In a titrator's syringe pump, a motor-driven screw lifts this part, which lifts the push rod. Origin: push rod's axis on the part's top face; y to the rear; mm.

- Push rod at (0, 0): 14 across, with a spigot 9.96 square, its corners rounded to 3.2, 6 long, held by an M5 screw from below. It must not turn.
- Screw nut at (0, 20): flange 22 on top, body 10.2 below, four M3 screws on a 16 circle.
- Guide bush at (0, 47): 12 across, 16 long, pressed in.
- Home switch: plunger at (0, 65.2), pressed by a face at z -4.5, through a slot 7 wide in the frame's wall (y 59.5 to 62).
- Lower stop: the frame's floor, met at z -20, between motor screw heads 25.5 apart.
- Travel 52.5. Thrust 100 N, 200 N if the drive stalls.
- Dry, 10 to 40 °C.
- 1,500 a year.

Screw, guide and push rod have to stay parallel, or the pump binds. The carriage is therefore milled from aluminium 6061-T6, with the three seats cut from the top in one set-up.

- The push rod stands 20 mm from the screw, which leaves 2 mm between it and the nut's flange. At 200 N that offset loads the ends of the bush with 200 × 20 / 16 = 250 N.
- Beside the bush, 10 mm of width remains: 4,000 / (10 × 20² / 6) = 6 MPa.
- The body is 22 mm wide and passes the motor's screw heads with 1.75 mm on each side.
- A square pocket keeps the push rod from turning. It is 6.5 mm deep for a 6 mm spigot, so the rod's shoulder lands on the top face.
- The M5 head sits in a counterbore 6 mm deep, since the underside has to land flat on the floor.
- A tail 6 mm wide and 4.5 mm thick reaches through the slot to the switch.

CAD program (build123d, mm):

```python
"""Carriage, with its underside on z = 0; the brief's datum, the top face, is at z = 20."""

from math import cos, radians, sin, tan
from build123d import *

DRAFT = 0.6
SCREW_Y = 20
GUIDE_Y = 47
NUT_HOLES = [(8 * cos(radians(a)), SCREW_Y + 8 * sin(radians(a))) for a in range(45, 360, 90)]
CARRIAGE_T = 20
CARRIAGE_HALF = 11
CARRIAGE_Y = (-9, 56)
TAIL_W, TAIL_Y, TAIL_T = 6, 68, 4.5
SPIGOT_W, SPIGOT_R, SPIGOT_L = 10, 3, 6  # square, so that the push rod can't turn


def slope(degrees):
    return tan(radians(degrees))


def pin(d, tip, root, draft=DRAFT):
    """A boss or a cored hole: d across at its tip, widening toward its root."""
    way = Vector(root) - Vector(tip)
    plane = Plane(tip, z_dir=way)
    if not draft:
        return Solid.make_cylinder(d / 2, way.length, plane)
    return Solid.make_cone(d / 2, d / 2 + way.length * slope(draft), way.length, plane)


def post(d, at, tip, root, draft=DRAFT):
    return pin(d, (*at, tip), (*at, root), draft)


def block(x, y, z):
    """A box between pairs of coordinates."""
    return Solid.make_box(*(abs(b - a) for a, b in (x, y, z)), Plane((min(x), min(y), min(z))))


def outline(points):
    """A face inside (u, v) corners; a third number rounds that corner."""
    with BuildSketch() as face:
        Polygon(*[p[:2] for p in points], align=None)
        for u, v, radius in (p for p in points if len(p) > 2):
            fillet(face.vertices().sort_by_distance((u, v, 0))[0], radius)
    shape = face.face()
    return shape if shape.normal_at().Z > 0 else -shape


CARRIAGE_SIDE = [(CARRIAGE_HALF, CARRIAGE_Y[0], 5), (CARRIAGE_HALF, CARRIAGE_Y[1], 3), (TAIL_W / 2, CARRIAGE_Y[1], 4.5), (TAIL_W / 2, TAIL_Y, 1)]
CARRIAGE_OUTLINE = CARRIAGE_SIDE + [(-x, y, r) for x, y, r in CARRIAGE_SIDE[::-1]]
NUT_BORE, BUSH_D, NUT_THREAD, COUNTERBORE = 10.4, 12, 7, (9.5, 6)

top = CARRIAGE_T
with BuildPart() as carriage:
    add(outline(CARRIAGE_OUTLINE))
    extrude(amount=top)
    add(block((-20, 20), (CARRIAGE_Y[1], 80), (0, top - TAIL_T)), mode=Mode.SUBTRACT)  # the tail works the home switch
    add([post(d, (0, y), 0, top, 0) for d, y in ((5.5, 0), (NUT_BORE, SCREW_Y), (BUSH_D - 0.02, GUIDE_Y))], mode=Mode.SUBTRACT)
    with BuildSketch(Plane.XY.offset(top)):
        RectangleRounded(SPIGOT_W, SPIGOT_W, SPIGOT_R)
    extrude(amount=-SPIGOT_L - 0.5, mode=Mode.SUBTRACT)
    add(post(COUNTERBORE[0], (0, 0), 0, COUNTERBORE[1], 0), mode=Mode.SUBTRACT)
    add([post(d, at, top - deep, top, 0) for at in NUT_HOLES for d, deep in ((3, NUT_THREAD), (2.5, NUT_THREAD + 2))], mode=Mode.SUBTRACT)

result = carriage.part
```
